A wafer polisher's frame has two steel side plates. Three identical beams join them and carry the platen drive on its base plate.

- Quantity: 120 a year, three per machine.
- Side plates: inner faces 695.4 mm apart.
- Base plate: it lies on all three beams, 195 mm ahead of the platen's axis and 340 and 815 mm behind it. M12 screws reach 19.6 mm below its underside, 200 mm left and right of the middle.
- The three tops form one plane, parallel to the plate that carries the polishing heads. The drive skids in over them.
- Load: 7.6 kN thrust and an estimated 7.65 kN weight. The front beam takes at most 15.25 × 340/535 = 9.7 kN.
- Rear beam only: a fan plate hangs 25.4 mm behind the M12 line by M5 screws, 40 mm left and 290 mm right of the middle, 54.6 mm below the top. The fans begin 85.6 mm below the top.

The beam has to span 695.4 mm and keep a heavy drive level, so stiffness sets its size. I use 50.8 × 76.2 mm S235 bar, sawn to length and welded between the side plates. Standing on edge, it is 2.25 times as stiff as lying flat, and at its full height it still clears the fans by 9.4 mm.

The base plate lies along the beam and can press on its middle. All 9.7 kN there would give 9.7 × 0.6954/4 = 1.69 kN·m. Even with hinged ends, and with the 74.2 mm of height that facing leaves, that is about 36 MPa in the middle, 19 MPa at the screw holes and 0.19 mm of sag.

Welding pulls the beams out of line. Their tops are therefore faced together after the frame has been stress relieved, and only then tapped. The bar has no height to spare for this, so the beams are welded in 2 mm high and end up 74.2 mm high, not 76.2 mm as drawn. The M12 holes are set out from the faced tops. The M5 holes are drilled before welding, 19.6 mm above the underside and not 21.6 mm as drawn, so that they end up 54.6 mm below the faced top. The M12 holes are 26 mm deep for 19.6 mm of screw.

The two M5 holes for the fan plate are needed only at the rear. All three beams have them, so that one part fits every place.

CAD program (build123d, mm):

```python
"""Drive beam. The origin is the middle of its underside; x points right and y to the rear.
BASE_Z, DRIVE_BEAM_Z and the second figure of BAY_PLATE_SCREWS are heights over the floor."""

import math
from build123d import *

HALF_W = 375
SHEET = 1.9  # thickness of the cladding outside the side plates
SKIN_IN = HALF_W - SHEET
BAY_PLATE_SCREWS = [(x, 340) for x in (-40, 290)]
CHEEK = 25.4
CHEEK_IN = SKIN_IN - CHEEK
DRIVE_BEAM_W = 50.8
DRIVE_BEAM_H = 76.2
BASE_SCREW_X = 200
BASE_Z, BASE_T = 420, 25.4  # top of the drive base
DRIVE_BEAM_Z = BASE_Z - BASE_T - DRIVE_BEAM_H
LOW = (Align.CENTER, Align.CENTER, Align.MIN)
UP = (0, 0, 1)
RIGHT = (1, 0, 0)
AFT = (0, 1, 0)


def shifted(points, by):
    return [(u + by[0], v + by[1]) for u, v in points]


def prism(sketch, start, end, along="z", mode=Mode.ADD):
    """Extrudes a sketch along an axis. Its own axes are x, y along z; y, z along x; x, z along y."""
    plane, way = {"x": (Plane.YZ.offset(start), RIGHT), "y": (Plane.XZ.offset(-start), AFT), "z": (Plane.XY.offset(start), UP)}[along]
    extrude(plane * sketch, amount=abs(end - start), dir=Vector(way) * math.copysign(1, end - start), mode=mode)


def bosses(places, diameter, start, end, along="z", mode=Mode.ADD):
    with BuildSketch() as sketch:
        with Locations(*places):
            Circle(diameter / 2)
    prism(sketch.sketch, start, end, along, mode)


def holes(places, diameter, start, end, along="z"):
    bosses(places, diameter, start, end, along, Mode.SUBTRACT)


with BuildPart() as beam:
    Box(2 * CHEEK_IN, DRIVE_BEAM_W, DRIVE_BEAM_H, align=LOW)
    holes([(-BASE_SCREW_X, 0), (BASE_SCREW_X, 0)], 12, DRIVE_BEAM_H - 26, DRIVE_BEAM_H)
    holes(shifted(BAY_PLATE_SCREWS, (0, -DRIVE_BEAM_Z)), 5, DRIVE_BEAM_W / 2 - 14, DRIVE_BEAM_W / 2, "y")

result = beam.part
```
